Right half of a toy robot's gear housing; 150,000 a year. Positions are (behind, above) the axle in mm; depths run from the seam.

- Left half: 2 mm sockets, 3 deep, at (35, 6), (24, 21.2), (-11.3, 7.7), (1, -21.8), (28.9, -22.3). It grips the motor.
- Motor: 7 mm can on the seam, from (-9, -14) to (7, -14). This half backs it.
- Solar panel's socket: on the seam, its mouth 0.7 mm inside the rear slope at (33.4, 15.6); 4.5 mm along the slope, 5.9 across the seam, 6 inward. Two 0.8 mm leads run from it to the motor through guides in the left half, which this half closes.
- Axle: 5 mm; its collar ends at depth 8.1, the wheel hub starts at 14.3.
- Steel pins, 1.5 mm, to depth 8: (19, -14), (21.1, -2.2), (11.8, 5.4). Their gears end at 4.2, 3.4, 5.7.
- Side face, depth 9.5: 3.5 mm chassis pegs at (0.5, 14.5), (27, 13.6); the foot's 4.2 mm hexagon at (-8, -13.1), a corner pointing 57 degrees up from straight behind. All 3 long.
- Nose piece and head rest: 4.4 mm holes on the seam, at the front (-14, 0) and roof (4.8, 17.5).
- Head: 8 mm round cheek about (12.7, 34.8), depth 4.8 to 7; four notches, 17 degrees apart, the first facing 23 degrees below straight forward; hold 2.5 mN m. Tilted back 51 degrees, the head stops on the housing's slope from (19.5, 30.5) to (31, 19).
- Floor: 30 below the axle. Drive torque tips the body back; stop it within 10 degrees.
- Roof load: 63 N, down the head rest's post, 4.7 mm ahead of the axle.

The half is injection moulded in ABS and parted on the seam, with walls of about 1.2 mm.

- **Closing:** five pegs with narrow lands grip the left half's sockets.
- **Gear pins:** bosses stop 0.2 mm short of each gear. Their seats are 1.58 mm, slightly loose, so this half closes over pins that the other half has placed.
- **Axle:** the bearing runs out to depth 14. That gives 5.7 mm of length and leaves the hub 0.3 mm free.
- **Studs:** both stand whole on this half, because a stud split along the seam would grip poorly.
- **Head setting:** a leaf grows from the roof, 6.9 mm wide and tapering from 1.6 to 1.1 mm. At about 3 N/mm it presses 1 to 2 N into the notches and costs no extra piece.
- **Tipping:** a skid 39 mm behind the axle and 4.5 mm off the floor stops the body after 7 degrees.
- **Roof:** a rib under it, near the head's post, helps with the 63 N. But the post stands 3.2 mm ahead of the flat roof, and the stud 6.3 mm behind that edge. So the edge can be loaded with 63 × (3.2 + 6.3) / 6.3 = 95 N, while the stud is pulled with 32 N, more than the 25 to 30 N that its push fit holds. If it slips, the rest still can't tip off: the post's two webs reach back over the flat roof, and the head then presses on them there. The post is 17.4 mm ahead of the head's pivot and the edge 14.2 mm, so the edge then takes 63 × 17.4 / 14.2 = 77 N and the stud isn't pulled. That spot needs a test at 95 N.

CAD program (FreeCAD, mm):

```python
"""Gearbox right. x runs behind the axle, y above it; the seam is z = 0.

The half is built toward +z and mirrored at the end, so its depths run toward -z in the result.
"""

import math
import FreeCAD as App
import Part
from FreeCAD import Vector

DRAFT = 1
LEAN = math.tan(math.radians(DRAFT))
GRIP = 3  # the longest seat that one mould half forms without draft
WALL = 1.2
BITE, PEG_ROOM = 0.1, 0.1  # across: the lands over the hole, and the peg between them under it
LAND_W, LAND_L, LAND_RAMP = 0.7, 1.8, 0.4
LEAD_IN = 0.3
FLOAT = 0.2  # end play at each side of what turns
KEY_FLATS = 4.2  # hexagon pegs in hexagon sockets
PEG_D = 3.5  # round pegs between the body's pieces
RING_R = 30
AXLE_Z = RING_R
MODULE = 0.5
PINION_TEETH = 10
WHEEL_TEETH = 38
OUTPUT_TEETH = 42
STAGE_CENTRES = MODULE * (PINION_TEETH + WHEEL_TEETH) / 2
OUTPUT_CENTRES = MODULE * (PINION_TEETH + OUTPUT_TEETH) / 2
GEAR_PIN_ROOM = 16.7  # takes the longest pin of the standard
GEAR_PIN_SEAT = 1.58  # the left half places the pins, the right one closes over them
PINION_FACE = 2.8
GEAR_BOSS_R = 1.8
CROWN_HUB_L = 3
CROWN_PINION_END = -1.2
SECOND_LEVEL, THIRD_LEVEL = -0.6, -2.9  # each wheel's underside, from the seam toward the left
CROWN_AT, SECOND_ANGLE = (19, -14), 80
AXLE_D = 5
AXLE_PLAY = 0.12
JOURNAL_END, JOURNAL_BOSS_R = 14, 3.9
MOTOR_D = 7
MOTOR_FRONT = CROWN_AT[0] - 12
LEAD_D = 0.8
PH_PITCH = 2
PH_SOCKET = (4.5, 5.9, 6)
PH_WALL = 0.5
PH_ROOM, PH_LIP = 0.1, 0.7  # the gearbox's wall laps over the socket's mouth
PH_SEAT = 4.2  # down the gearbox's rear slope
GEARBOX_HALF = 9.5
GEARBOX_FRONT, GEARBOX_TOP, GEARBOX_BOTTOM = -14, 17.5, -25.5
GEARBOX_BACK, GEARBOX_REAR = [(19.5, 30.5), (31, 19)], [(31, 19), (38.4, 8.5)]  # the slopes that stop the head, and that hold the socket
GEARBOX_OUTLINE = [(GEARBOX_FRONT, -17), (-10.5, -22.5), (3, GEARBOX_BOTTOM), (32, GEARBOX_BOTTOM), (33.2, -4), (38.4, 3.5), GEARBOX_REAR[1], *GEARBOX_BACK[::-1],
                   (15.8, 30.5), (18, GEARBOX_TOP), (-2.5, GEARBOX_TOP), (-5.5, 12.8), (GEARBOX_FRONT, 10)]
GEARBOX_CORNER, GEARBOX_EDGE = 1.8, 0.8
JOINS = [((35, 6), 0), ((24, 21.2), 45), ((-11.3, 7.7), 145), ((1, -21.8), -102), ((28.9, -22.3), -45)]  # place, and the way to the wall
JOIN_R, JOIN_PEG_D, JOIN_PEG_L = 1.9, 2, 2.8
RIB_T = 1
CRADLE_HALF, CRADLE_SEATS, CRADLE_PAD = 4.7, (-12.5, -6), 1.5  # seats from the motor's front face
SOCKET_DEPTH, SOCKET_R = 3.2, 2.9
CHASSIS_PEGS = [(0.5, 14.5), (27, 13.6)]
STUD_D, STUD_ROOT, NOSE_STUD_L, TOP_STUD_L, TOP_STUD_X = 4.4, 1.2, 3, 4.5, 4.8  # studs on the seam
LEAD_GUIDES = [((GEARBOX_FRONT, -7.5), 0), ((0.8, GEARBOX_TOP), -90), ((18.6, GEARBOX_TOP), -90)]  # ribs: place on the wall, and the way in
GUIDE_L, GUIDE_EYE, GUIDE_EYE_W, GUIDE_EYE_Z = 3.5, 1.9, 1.1, 1.2  # the two halves close an eye round the leads in each rib
SKID_X, SKID_R, SKID_ROOT = 39, 3, (31.8, -15)
HATCH_AT, HATCH_SIZE, VENT_AT, VENT_SIZE, VENTS, VENT_PITCH, RELIEF = (27, -1), (5, 8), (17, -9), (7, 1), 4, 2.2, 0.3
DETENT_X, DETENT_ROOT_T, DETENT_TIP_T, DETENT_W = 11.6, 1.6, 1.1, 6.9
DETENT_ANGLE, DETENT_NOSE_R, DETENT_NOSE_L, DETENT_PRELOAD = 203, 0.35, 0.9, 0.3  # drawn as moulded; the head bends it back by the preload
NOTCHES, NOTCH_DEPTH = 4, 0.45
FOOT_TIP_X = -17.3
FOOT_R = 2.6
FOOT_L = 17
FOOT_ANGLE = 57
PIVOT = (12.7, 34.8)
EYE_R = 4
HEAD_TILT = 51  # here the head's cheeks come down on the gearbox's back

X, Y, Z = Vector(1, 0, 0), Vector(0, 1, 0), Vector(0, 0, 1)


def polar(radius, angle, centre=(0, 0)):
    return (centre[0] + radius * math.cos(math.radians(angle)), centre[1] + radius * math.sin(math.radians(angle)))


def bearing(start, end):
    return math.degrees(math.atan2(end[1] - start[1], end[0] - start[0]))


def corner_angle(a, b, opposite):
    """The angle between sides a and b of a triangle."""
    return math.degrees(math.acos((a * a + b * b - opposite * opposite) / (2 * a * b)))


SECOND_AT = polar(STAGE_CENTRES, SECOND_ANGLE, CROWN_AT)
THIRD_AT = polar(OUTPUT_CENTRES, bearing((0, 0), SECOND_AT) + corner_angle(OUTPUT_CENTRES, math.hypot(*SECOND_AT), STAGE_CENTRES))
FOOT_TIP = (FOOT_TIP_X, FOOT_R - AXLE_Z)
FOOT_ROOT = polar(FOOT_L, FOOT_ANGLE, FOOT_TIP)
PH_AT, PH_WAY = polar(PH_SEAT, bearing(*GEARBOX_REAR), GEARBOX_REAR[0]), bearing(*GEARBOX_REAR) + 90
NOTCH_PITCH = HEAD_TILT / (NOTCHES - 1)


def placed(shape, at, rotation):
    """A copy of the shape, turned and then moved to a point."""
    return shape.transformed(App.Placement(at, rotation).toMatrix())


def on_wall(shape, at, way):
    """A copy of the shape at a place in the side view, with its x along the way."""
    return placed(shape, Vector(*at, 0), App.Rotation(Z, way))


def neighbours(points):
    return zip(points[-1:] + points[:-1], points, points[1:] + points[:1])


def moved_in(points, amount):
    """The corners of a counterclockwise polygon after its sides move in."""
    corners = []
    for before, point, after in neighbours(points):
        a = Z.cross(point - before).normalize()
        b = Z.cross(after - point).normalize()
        corners.append(point + (a + b) * (amount / (1 + a.dot(b))))
    return corners


def rounded(points, radius):
    """A closed wire round a polygon with an arc at each corner."""
    corners = []
    for before, point, after in neighbours(points):
        a = (before - point).normalize()
        b = (after - point).normalize()
        half_angle = a.getAngle(b) / 2
        reach = radius / math.tan(half_angle)
        middle = (a + b).normalize() * (radius / math.sin(half_angle) - radius)
        corners.append((point + a * reach, point + middle, point + b * reach))
    edges = []
    for corner, following in zip(corners, corners[1:] + corners[:1]):
        edges.append(Part.Arc(*corner).toShape())
        edges.append(Part.LineSegment(corner[2], following[0]).toShape())
    return Part.Wire(edges)


def turned(profile, arc=360):
    """A solid of revolution about z from (radius, z) points."""
    points = [Vector(r, 0, z) for r, z in profile]
    return Part.Face(Part.makePolygon(points + points[:1])).revolve(Vector(0, 0, 0), Z, arc)


def peg(d, length):
    """A round peg along +z with a lead-in at its tip."""
    return turned([(0, 0), (d / 2, 0), (d / 2, length - LEAD_IN), (d / 2 - LEAD_IN, length), (0, length)])


def land_profile(d, start, end):
    """(radius, z) points of a land for a hole of d, with a ramp at either end that isn't at z = 0."""
    crest, foot = (d + BITE) / 2, d / 2 - PEG_ROOM
    return [(foot, max(start - LAND_RAMP, 0)), (crest, start), (crest, end), (foot, end + LAND_RAMP)]


def lands(d, start, end, first=30, width=LAND_W):
    """Three lands along +z for a round hole of d."""
    arc = math.degrees(2 * width / d)
    land = turned(land_profile(d, start, end), arc)
    return [land.rotated(Vector(0, 0, 0), Z, first - arc / 2 + 120 * k) for k in range(3)]


def push_peg(d, length, land=LAND_L):
    """The peg for a round hole of d."""
    return peg(d - PEG_ROOM, length).multiFuse(lands(d, 0, land))


def through_hole(d, length, mouth=LEAD_IN):
    """The room of a hole from z = 0 to length, with both mouths chamfered."""
    return turned([(0, 0), (d / 2 + mouth, 0), (d / 2, mouth), (d / 2, length - mouth), (d / 2 + mouth, length), (0, length)])


def blind_hole(d, depth, mouth=0.2):
    """The room of a hole that runs along +z from a chamfered mouth."""
    return turned([(0, 0), (d / 2 + mouth, 0), (d / 2, mouth), (d / 2, depth), (0, depth)])


def pin_seat(d, depth, mouth=0.2):
    """A blind hole along +z that is parallel only at its bottom and drafted toward its mouth."""
    drafted = max(depth - GRIP, 2 * mouth)
    r = d / 2 + drafted * LEAN
    return turned([(0, 0), (r + mouth, 0), (r, mouth), (d / 2, drafted), (d / 2, depth), (0, depth)])


def gearbox_outline(inset, z):
    points = [Vector(x, y, z) for x, y in GEARBOX_OUTLINE]
    return rounded(moved_in(points, inset), GEARBOX_CORNER - inset * 0.8)


def detent_leaf(inset, z):
    """The leaf from the roof, and its nose, which points at the head's pivot."""
    seated = EYE_R - NOTCH_DEPTH + DETENT_NOSE_R * math.hypot(1, NOTCH_DEPTH / (EYE_R * math.radians(NOTCH_PITCH / 2)))
    nose = polar(seated - DETENT_PRELOAD, DETENT_ANGLE, PIVOT)
    x, h = polar(DETENT_NOSE_L, DETENT_ANGLE, nose)
    flanks = [polar(DETENT_NOSE_R, DETENT_ANGLE + 180 + way * 55, nose) for way in (-1, 1)]
    tangents_meet = polar(DETENT_NOSE_R / math.cos(math.radians(55)), DETENT_ANGLE + 180, nose)
    root = GEARBOX_TOP - WALL / 2
    corners = [flanks[0], tangents_meet, flanks[1], (x - DETENT_TIP_T, flanks[1][1]), (x - DETENT_TIP_T, h - 0.6),
               (DETENT_X - DETENT_ROOT_T / 2, root), (DETENT_X + DETENT_ROOT_T / 2, root), (x + 0.1, h - 0.8)]
    corners = moved_in([Vector(*corner, z) for corner in corners], inset)
    crest = Vector(*polar(DETENT_NOSE_R - inset, DETENT_ANGLE + 180, nose), z)
    arc = Part.Arc(corners[0], crest, corners[2]).toShape()
    return Part.Wire([arc] + Part.makePolygon(corners[2:] + corners[:1]).Edges)


floor = GEARBOX_HALF - WALL
rib_root = floor + WALL / 2  # ribs start inside the floor
rib = RIB_T + 2 * floor * LEAN  # at its root


def drafted_rib(x, y, length, width, end=0):
    """A rib down to z = end; its low corner and its size are those at the floor."""
    wires = []
    for z in (end, rib_root):
        d = (z - floor) * LEAN
        points = [Vector(x - d, y - d, z), Vector(x + length + d, y - d, z), Vector(x + length + d, y + width + d, z), Vector(x - d, y + width + d, z)]
        wires.append(Part.makePolygon(points + points[:1]))
    return Part.makeLoft(wires, True, True)


def join_boss():
    """A round boss that runs on into the wall along +x."""
    wires = []
    for z in (0, rib_root):
        r = JOIN_R + z * LEAN
        arc = Part.Arc(Vector(0, r, z), Vector(-r, 0, z), Vector(0, -r, z)).toShape()
        sides = Part.makePolygon([Vector(0, -r, z), Vector(2 * JOIN_R, -r, z), Vector(2 * JOIN_R, r, z), Vector(0, r, z)])
        wires.append(Part.Wire([arc] + sides.Edges))
    return Part.makeLoft(wires, True, True)


gear_ends = [(CROWN_AT, CROWN_PINION_END - CROWN_HUB_L - FLOAT),
             *((at, level - PINION_FACE - FLOAT) for at, level in ((SECOND_AT, SECOND_LEVEL), (THIRD_AT, THIRD_LEVEL)))]
seat_r = (MOTOR_D + PEG_ROOM) / 2
studs = [(Vector(GEARBOX_FRONT + STUD_ROOT, 0, 0), App.Rotation(Y, -90) * App.Rotation(Z, 90), NOSE_STUD_L),
         (Vector(TOP_STUD_X, GEARBOX_TOP - STUD_ROOT, 0), App.Rotation(X, -90), TOP_STUD_L)]
skid = (SKID_X, GEARBOX_BOTTOM + SKID_R)
ph_back = PH_LIP + PH_SOCKET[2] + PH_ROOM

shell = Part.makeLoft([gearbox_outline(0, 0), gearbox_outline(GEARBOX_HALF * LEAN, GEARBOX_HALF)], True, True)
shell = shell.makeFillet(GEARBOX_EDGE, [e for e in shell.Edges if e.CenterOfMass.z > GEARBOX_HALF - 0.01])

# the tail's skid
edge = polar(SKID_R, bearing(skid, SKID_ROOT) - math.degrees(math.acos(SKID_R / math.dist(skid, SKID_ROOT))), skid)
skid_arc = Part.Arc(Vector(SKID_X, GEARBOX_BOTTOM, 0), Vector(*polar(SKID_R, 0, skid), 0), Vector(*edge, 0)).toShape()
skid_sides = Part.makePolygon([Vector(*edge, 0), Vector(*SKID_ROOT, 0), Vector(SKID_ROOT[0] - GEARBOX_CORNER, GEARBOX_BOTTOM, 0), Vector(SKID_X, GEARBOX_BOTTOM, 0)])
tail = Part.Face(Part.Wire([skid_arc] + skid_sides.Edges)).extrude(Vector(0, 0, WALL))

leaf = Part.makeLoft([detent_leaf(0, 0), detent_leaf(DETENT_W * math.tan(math.radians(DRAFT / 2)), DETENT_W)], True, True)

cavity = Part.makeLoft([gearbox_outline(WALL, 0), gearbox_outline(WALL + floor * LEAN, floor)], True, True)
cavity = cavity.makeFillet(WALL / 3, [e for e in cavity.Edges if e.CenterOfMass.z > floor - 0.01])
half = shell.multiFuse([tail, leaf]).cut(cavity)

added, removed = [], []

# the right half carries the studs for the nose plug and the head rest, the left one closes round them
for at, rotation, length in studs:
    added.append(placed(push_peg(STUD_D, STUD_ROOT + length, STUD_ROOT + LAND_L), at, rotation))

# ribs that guide the leads, ribs across and behind the socket, bosses for the closing pegs
ribs = [on_wall(drafted_rib(0, -rib / 2, GUIDE_L + floor * LEAN, rib), at, way) for at, way in LEAD_GUIDES]
across = PH_SOCKET[0] + 2 * rib
ribs.append(on_wall(drafted_rib(-ph_back - RIB_T, -rib / 2, ph_back + RIB_T, rib), PH_AT, PH_WAY))
ribs.append(on_wall(drafted_rib(-(ph_back + RIB_T + rib) / 2, -across / 2, rib, across), PH_AT, PH_WAY))
ribs += [on_wall(join_boss(), at, way) for at, way in JOINS]
for at, way in LEAD_GUIDES:
    width = GUIDE_EYE_W - FLOAT
    eye = Part.makeBox(width, RIB_T, GUIDE_EYE_Z, Vector(GUIDE_EYE - width / 2, -RIB_T / 2, -GUIDE_EYE_Z))
    added.append(on_wall(eye, at, way))

# the socket lies between the wall's lip and the rib behind it; plug and tails have a window each
mouth = PH_ROOM - PH_LIP
for low, length, width, height in (
    (mouth - PH_SOCKET[2] - 2 * PH_ROOM, PH_SOCKET[2] + 2 * PH_ROOM, PH_SOCKET[0] + 2 * PH_ROOM, PH_SOCKET[1] + 2 * PH_ROOM),
    (mouth - WALL, 2 * WALL, PH_SOCKET[0] + 2 * PH_ROOM, PH_SOCKET[1] - 2 * PH_WALL + 2 * PH_ROOM),
    (mouth - ph_back - 2 * RIB_T, ph_back + 2 * RIB_T, 2 * rib, PH_PITCH + 2 * LEAD_D),
):
    removed.append(on_wall(Part.makeBox(length, width, height, Vector(low, -width / 2, -height / 2)), PH_AT, PH_WAY))

# motor cradle: the left half grips the can; the right half backs it
for x in CRADLE_SEATS:
    width = RIB_T + 2 * (floor - seat_r) * LEAN
    top = CROWN_AT[1] + CRADLE_PAD + floor * LEAN
    ribs.append(drafted_rib(MOTOR_FRONT + x - width / 2, top - 4 * CRADLE_HALF, width, 4 * CRADLE_HALF, seat_r))

# ribs and bosses end inside the wall
core = Part.Face(gearbox_outline(WALL / 2, 0)).extrude(Vector(0, 0, rib_root))
added += [shape.common(core) for shape in ribs]

for at, _ in JOINS:
    added.append(placed(push_peg(JOIN_PEG_D, JOIN_PEG_L), Vector(*at, 0), App.Rotation(X, 180)))
    # cores the bosses from outside
    removed.append(Part.makeCone(JOIN_PEG_D / 2 - floor * LEAN, JOIN_PEG_D / 2, floor, Vector(*at, WALL)))

# bosses that hold the gear pins and set each gear's level
for at, low in gear_ends:
    top = -low
    added.append(Part.makeCone(GEAR_BOSS_R, GEAR_BOSS_R + (floor - top) * LEAN, floor - top, Vector(*at, top)))
    removed.append(pin_seat(GEAR_PIN_SEAT, GEAR_PIN_ROOM / 2 - top).translated(Vector(*at, top)))

# bearing of the axle
added.append(Part.makeCone(JOURNAL_BOSS_R, JOURNAL_BOSS_R - 0.15, JOURNAL_END - GEARBOX_HALF, Vector(0, 0, GEARBOX_HALF)))
removed.append(through_hole(AXLE_D + AXLE_PLAY, JOURNAL_END - floor).translated(Vector(0, 0, floor)))

# sockets for the chassis side and the foot
for at, r in [(at, SOCKET_R) for at in CHASSIS_PEGS] + [(FOOT_ROOT, SOCKET_R + 0.6)]:
    added.append(Part.makeCone(r - SOCKET_DEPTH * LEAN, r, SOCKET_DEPTH, Vector(*at, floor - SOCKET_DEPTH)))
for at in CHASSIS_PEGS:
    removed.append(placed(blind_hole(PEG_D, SOCKET_DEPTH), Vector(*at, GEARBOX_HALF), App.Rotation(X, 180)))
key_r = KEY_FLATS / 2 / math.cos(math.radians(30))
key = Part.makePolygon([Vector(*polar(key_r, FOOT_ANGLE + 60 * (k % 6), FOOT_ROOT), GEARBOX_HALF - SOCKET_DEPTH) for k in range(7)])
removed.append(Part.Face(key).extrude(Vector(0, 0, SOCKET_DEPTH)))

# hatch and vent slats in low relief
hatch = [Vector(HATCH_AT[0] + i * HATCH_SIZE[0] / 2, HATCH_AT[1] + j * HATCH_SIZE[1] / 2, GEARBOX_HALF) for i, j in ((-1, -1), (1, -1), (1, 1), (-1, 1))]
added.append(Part.Face(rounded(hatch, 0.8)).extrude(Vector(0, 0, RELIEF)))
r = VENT_SIZE[1] / 2
x = VENT_SIZE[0] / 2 - r
slat = Part.Face(Part.Wire([
    Part.LineSegment(Vector(-x, -r, 0), Vector(x, -r, 0)).toShape(),
    Part.Arc(Vector(x, -r, 0), Vector(x + r, 0, 0), Vector(x, r, 0)).toShape(),
    Part.LineSegment(Vector(x, r, 0), Vector(-x, r, 0)).toShape(),
    Part.Arc(Vector(-x, r, 0), Vector(-x - r, 0, 0), Vector(-x, -r, 0)).toShape(),
])).extrude(Vector(0, 0, RELIEF))
for k in range(VENTS):
    added.append(slat.translated(Vector(VENT_AT[0], VENT_AT[1] + (k - (VENTS - 1) / 2) * VENT_PITCH, GEARBOX_HALF)))

half = half.multiFuse(added).cut(removed).removeSplitter()

result = half.mirror(Vector(0, 0, 0), Z)
Part.show(result)
```
